- Carries the right half of a glued-on rubber safety edge, 32 mm high and 25 deep, round the rear of a patrol robot.
- Datum: ground under the base's middle; x to the robot's left, y rear, z up.
- The edge's glue face spans z 46 to 78. It runs along y = 418 from the centre line, turns a 35 mm radius, and goes forward from x = −304 to x = −316 at y = 258.
- The edge's lead leaves at x = 0, z = 62. The left half meets this one at x = 0.
- Fixing: underside of the frame floor at z = 100, with M5 nuts at (−148, 398) and (−232, 236), reached from below.
- A castor sweeps a 69 mm radius about (−210, 325).
- The drives can press the edge against an obstacle with 400 N.
- Prisoners can reach it. 10 a year.

The castor leaves little depth: from the glue face at y = 418 to its sweep is 24 mm. The carrier is an 18 mm deep channel, open to the inside, with a 4.5 mm outer wall and 3.5 mm flanges. That clears the castor by about 6 mm and backs the rubber over its full height.

Two 18 mm posts rise to the floor, each tied to the channel by a rib; the short one is 8 mm wide. If one post took all 400 N, its counterbored section at z = 88 would see 400 × 26 / 493 = 21 MPa, which PA12 can carry; normally both share it.

The long rib, to the post at (−232, 236), spans 65 mm from post to channel, across the push, and is 23 high. At 8 mm wide, all 400 N would bend it to 400 × 65 / 245 = 106 MPa, and even half of that, which a push on the corner can bring, to 53, where PA12 bears about 48. So this rib is 16 mm wide, and all 400 N give 400 × 65 / 981 = 27 MPa. Its round end stops 2 mm behind the glue face.

The screws go up through 11 mm counterbores and clamp 12 mm of solid post. Their heads are sunk deep, and take a security key.

Channel, ribs and posts come out of the printer as one piece, with no tool. The inner end stops 0.3 mm short of the centre line, where half of an 8 mm hole passes the lead.

The part in CadQuery (millimetres):

```python
"""Right rear bumper."""

import math
import cadquery as cq

SEAM = 0.6  # gap between two shells that lie edge to edge
BUMPER_Z, BUMPER_H = 46, 32
REAR_BUMPER = [(327, 443, 60), (341, 258)]
EDGE_D = 25
EDGE_Z = BUMPER_Z + BUMPER_H / 2
BUMPER_W, BUMPER_WALL, BUMPER_GRIP = 18, 3.5, 12  # the carrier behind it
REAR_LUGS = [((148, 398), (148, 418), 8), ((232, 236), (314, 272), 16)]  # each post, where its rib's line meets the glue face, and the rib's width
FLOOR_Z = 100
CLEAR = {3: 3.4, 4: 4.5, 5: 5.5, 6: 6.6, 8: 9}


def both(half):
    """A symmetric outline from its half."""
    return [*half, *[(-x, y) for x, y in half[::-1]]]


def block(x, y, z):
    """A box between limits."""
    return cq.Workplane("XY", origin=(x[0], y[0], z[0])).box(x[1] - x[0], y[1] - y[0], z[1] - z[0], centered=False)


def along_z(half, z0, z1, inset):
    """The bumper's plan, drawn in by inset, between two heights."""
    (x, y, radius), (side, end) = half
    plan = both([(x, y), (side, end), (side, end - 100)])
    return (
        cq.Workplane("XY", origin=(0, 0, z0))
        .polyline(plan).close()
        .offset2D(-inset, "intersection")
        .extrude(z1 - z0)
        .edges("|Z and >Y").fillet(radius - inset)
    )


def bumper(half, lugs):
    """Half the carrier of a safety edge: a channel, open to the inside, with a rib and a post for each screw."""
    end, top = half[-1][1], BUMPER_Z + BUMPER_H
    channel = along_z(half, BUMPER_Z + BUMPER_WALL, top - BUMPER_WALL, EDGE_D + 4.5).intersect(block((8, 400), (end + 4, 500), (0, 200)))
    rim = (
        along_z(half, BUMPER_Z, top, EDGE_D)
        .cut(along_z(half, 0, 200, EDGE_D + BUMPER_W))
        .cut(channel)
        .intersect(block((SEAM / 2, 400), (end, 500), (0, 200)))
    )
    for post, root, wide in lugs:
        dx, dy = root[0] - post[0], root[1] - post[1]
        length = math.hypot(dx, dy)
        run = length - wide / 2 - 2  # its round end stops 2 short of the root
        middle = (post[0] + dx / length * run / 2, post[1] + dy / length * run / 2)
        rib = (
            cq.Workplane("XY", origin=(*middle, BUMPER_Z + 8))
            .slot2D(run + wide, wide, math.degrees(math.atan2(dy, dx)))
            .extrude(BUMPER_H - 9)
        )
        boss = cq.Workplane("XY", origin=(*post, BUMPER_Z + 6)).circle(18 / 2).extrude(FLOOR_Z - BUMPER_Z - 6)
        screw = cq.Workplane("XY", origin=(*post, FLOOR_Z)).circle(CLEAR[5] / 2).extrude(-BUMPER_GRIP)
        head = cq.Workplane("XY", origin=(*post, FLOOR_Z - BUMPER_GRIP)).circle(11 / 2).extrude(-60)
        rim = rim.union(rib).union(boss).cut(screw).cut(head)  # screwed from below
    lead = cq.Workplane("XZ", origin=(0, half[0][1] - EDGE_D, EDGE_Z)).circle(8 / 2).extrude(25, both=True)
    return rim.cut(lead)  # the edge's lead


result = bumper(REAR_BUMPER, REAR_LUGS).mirror("YZ")
```
